A robot's gripper rolls endlessly about the axis of its wrist. We need the fixed housing that carries the roll spindle's bearings and covers its gears.

Distances run forward from the elbow's axis, in mm.

- Rear: a fixed plate with a 61.96 spigot, from 39 to 47. It has four radial M3 threads at 43, 90° apart.
- Gears behind the bearings need a space 55 across.
- Two bearings, 30 x 42 x 7, sit at 80 to 87 and 94 to 101.
- Front: the spindle's flange is 59.7 across, with an O-ring at 105.5 that needs a 60 bore. The gripper's rotating palm begins at 108.

The gripper holds 4.54 kg at 198. It works in rain and mud and gets pushed into rubble. 300 a year.

The load hangs well ahead of two bearings that are only 14 mm apart. The front one therefore carries 44.5 x (198 − 83.5) / 14 = 364 N and the rear one 319 N. Both seats must line up, so the housing is one turned piece of 6061-T6.

Each seat is 42.03 mm, a slide fit for retaining compound. Between them a 39 mm bore leaves a shoulder that sets the bearings' distance.

The rear is a 66 mm tube with a 62 mm bore. Its 2 mm wall clears the gears and slips over the plate's spigot, where four radial screws hold it. They are drilled in a jig. This joint has no O-ring, so the tube goes onto the plate with sealant, and the screws have a coat that seals their threads; otherwise water would reach the gears.

The front is 72 mm across. Five grooves, 5 mm wide and 3 deep, take about 44 g off it and leave ribs that meet the knocks first.

The 60 mm mouth is the O-ring's running face. The housing ends at 107.5, half a millimetre short of the turning palm.

The model, in build123d:

```python
"""Roll housing."""

from build123d import *

RETAINED = 0.03
PRESS = 0.01
LEAD_IN = 0.4
CLEAR = {2: 2.4, 2.5: 2.9, 3: 3.4, 4: 4.5, 5: 5.5, 6: 6.6}  # ISO 273 clearance holes
BEARINGS = {"686": (6, 13, 5, 8.2), "688": (8, 16, 5, 10.6), "6800": (10, 19, 5, 12.9), "71800": (10, 19, 5, 12.9),
            "6803": (17, 26, 5, 19.9), "6804": (20, 32, 7, 23.8), "6806": (30, 42, 7, 35.2), "3806": (30, 42, 10, 34.5), "3808": (40, 52, 10, 44.5)}
SEAT = {size: round(bearing[1] - PRESS, 2) for size, bearing in BEARINGS.items()} | {"6806": 42 + RETAINED, "3806": 42.02}
WRIST_X = (-118, 36)
ROLL_D = 66
ROLL_BORE = 62
PALM_U = 108
ROLL_BEARING_U = (80, 94)
ROLL_SCREW_U = 43
SMALL_WALL = 3
SUB = Mode.SUBTRACT
ALONG_X = Plane.YZ  # sketch y, z; extrude along x
ALONG_Y = Plane.ZX  # sketch z, x; extrude along y


def prism(sketch, z0, z1, plane=Plane.XY, mode=Mode.ADD):
    """Extrudes a sketch between two heights over a plane."""
    extrude(plane.offset(z0) * sketch, amount=z1 - z0, dir=plane.z_dir, mode=mode)


def outline(points, radius=0):
    with BuildSketch() as sketch:
        with BuildLine():
            Polyline(*points, close=True)
        make_face()
        if radius:
            fillet(sketch.vertices(), radius)
    return sketch.sketch


def both(half):
    return -half, half


def boss(d, z0, z1, at=((0, 0),), plane=Plane.XY, mode=Mode.ADD):
    with BuildSketch() as sketch:
        with Locations(*at):
            Circle(d / 2)
    prism(sketch.sketch, z0, z1, plane, mode)


def holes(d, z0, z1, at=((0, 0),), plane=Plane.XY):
    boss(d, z0, z1, at, plane, SUB)


def revolved(points, mode=Mode.ADD):
    """Revolves a section of (diameter, z) points about z."""
    revolve(Plane.XZ * outline([(d / 2, z) for d, z in points]), Axis.Z, mode=mode)


def turned(start, outside, inside=(), edge=LEAD_IN):
    """A stepped round piece from z = start. Each step is (diameter, z at which it ends); both ends get a lead-in."""
    def stairs(steps):
        ends = [start] + [z for _, z in steps]
        return [(d / 2, z) for k, (d, _) in enumerate(steps) for z in ends[k:k + 2]]

    end = outside[-1][1]
    with BuildSketch() as section:
        add(outline(stairs(outside) + stairs(inside or [(0, end)])[::-1]))
        if edge:
            chamfer([v for v in section.vertices() if v.X > 0.01 and min(abs(v.Y - start), abs(v.Y - end)) < 1e-6], edge)
    revolve(Plane.XZ * section.sketch, Axis.Z)


def groove(d, z0, z1, reach=12):
    revolved([(d, z0), (d + reach, z0), (d + reach, z1), (d, z1)], SUB)


rear, front = ROLL_BEARING_U
with BuildPart() as housing:
    turned(WRIST_X[1] + SMALL_WALL, [(ROLL_D, 58), (ROLL_D + 6, PALM_U - 0.5)],
           [(ROLL_BORE, rear), (SEAT["6806"], rear + 7), (39, front), (SEAT["6806"], front + 7), (60, PALM_U - 0.5)], 0.6)
    for z in range(63, 100, 9):  # ribs
        groove(ROLL_D, z, z + 5)
    holes(CLEAR[3], *both(ROLL_D), [(0, ROLL_SCREW_U)], ALONG_X)
    holes(CLEAR[3], *both(ROLL_D), [(ROLL_SCREW_U, 0)], ALONG_Y)

result = housing.part
```
